On a cleaning robot, a safety rope pulls on a bridge whose screws end under a thin folded flange inside the box. This part keeps those screws from tearing or bending the flange.
- Flange: 3.04 mm aluminium 5052-H32, yield 193 MPa, 116 mm long between two end walls.
- Two M5 screws come down through it, 72 mm apart and centred on its length. They need threads below it.
- Across the flange, the screws' line is 10 mm from the free edge and 9.9 mm from where the inside bend begins.
- Worst case: 1,550 N upward on one screw.
- Room below the flange: 15 mm.
- Nobody can hold a spanner there once the lid is on.
- Two per robot, 300 a year.

A nut straight on the flange would load a strip about 28 mm wide. The pull acts 9.9 mm from the bend, so 1,550 × 9.9 = 15,300 N mm, which is some 350 MPa in 3.04 mm sheet. It yields at 193. Spread evenly over 100 mm, the same pull would give about 100 MPa.

A bar that is only glued under the flange can't spread it evenly, though, because the worst pull is on one screw, 36 mm from the bar's middle. Even if a bar 100 mm long didn't bend, the load at its near end would be 1 + 12 × 36 × 50 / 100² = 3.16 times the average. That is some 315 MPa, 1.6 times the flange's yield. The end walls have to take a share.

So the part is a stiff bar that reaches from one end wall to the other and is screwed to both. It is 115.8 mm long and 12.7 mm thick, sawn from 6061-T6 flat bar, with milled ends. It is 19 mm wide, centred on the screws. That fills the flange from 0.5 mm inside its free edge to 0.4 mm short of the bend, so the bar lies flat and doesn't ride up on the radius.

The worst screw is 22 mm from one wall and 94 mm from the other. With its ends free to turn, the bar alone would lift there by 1,550 × 22² × 94² / (3 × 69,000 × 3,243 × 116) = 0.085 mm. The flange's 28 mm strip alone would lift by 1,550 × 9.9³ / (3 × 69,000 × 65.6) = 0.11 mm. Together, the flange takes 0.085 / (0.085 + 0.11) = 44% of the pull, which is some 155 MPa, 0.8 of its yield. A 4.76 mm bar would be 19 times softer and leave the flange nearly all of it. The bar itself would see only 73 MPa if it took the whole pull.

Two holes, 72 mm apart, are tapped M5 right through. The bridge's screws reach 7.4 mm into them, and nobody has to hold anything when the bridge goes on.

Each end is tapped M6 for an M6 × 12 screw through the end wall. The near wall takes 0.56 × 1,550 × 94 / 116 = 700 N. At 7 N m its screw pulls with some 5,800 N, and so grips 870 N at a friction of 0.15. The bar is glued under the flange and at both ends, so that it can't creep in the screws' clearance. Bar and end screws go in before the lid. The end walls' designer is asked for a 6.6 mm hole at each end of each bar, in line with the bridge's screws and 6.35 mm below the flange's underside.

The part in FreeCAD (millimetres):

```python
"""Stand bar. Lies under a stand's top flange, and takes the pull of the bridge's screws to both end walls."""

import FreeCAD as App
import Part
from FreeCAD import Vector

THICK = 12.7
FOOT_PITCH = 72
STAND_BAR = (19, 115.8)  # 0.1 short of each end wall
END_THREAD, END_CORE = (6, 12), (5, 15)  # M6 for the end walls' screws: diameter, depth
Y, Z = Vector(0, 1, 0), Vector(0, 0, 1)


def bore(d, depth, place, way=Z):
    """A round hole from place, against way."""
    return Part.makeCylinder(d / 2, depth, place, way * -1)


bar = Part.makeBox(*STAND_BAR, THICK, Vector(-STAND_BAR[0] / 2, -STAND_BAR[1] / 2, 0))
for s in (-1, 1):
    bar = bar.cut(bore(5, THICK, Vector(0, s * FOOT_PITCH / 2, THICK)))  # tapped M5
for hole in (END_THREAD, END_CORE):
    for s in (-1, 1):
        bar = bar.cut(bore(*hole, Vector(0, s * STAND_BAR[1] / 2, THICK / 2), Y * s))

result = bar
Part.show(result)
```
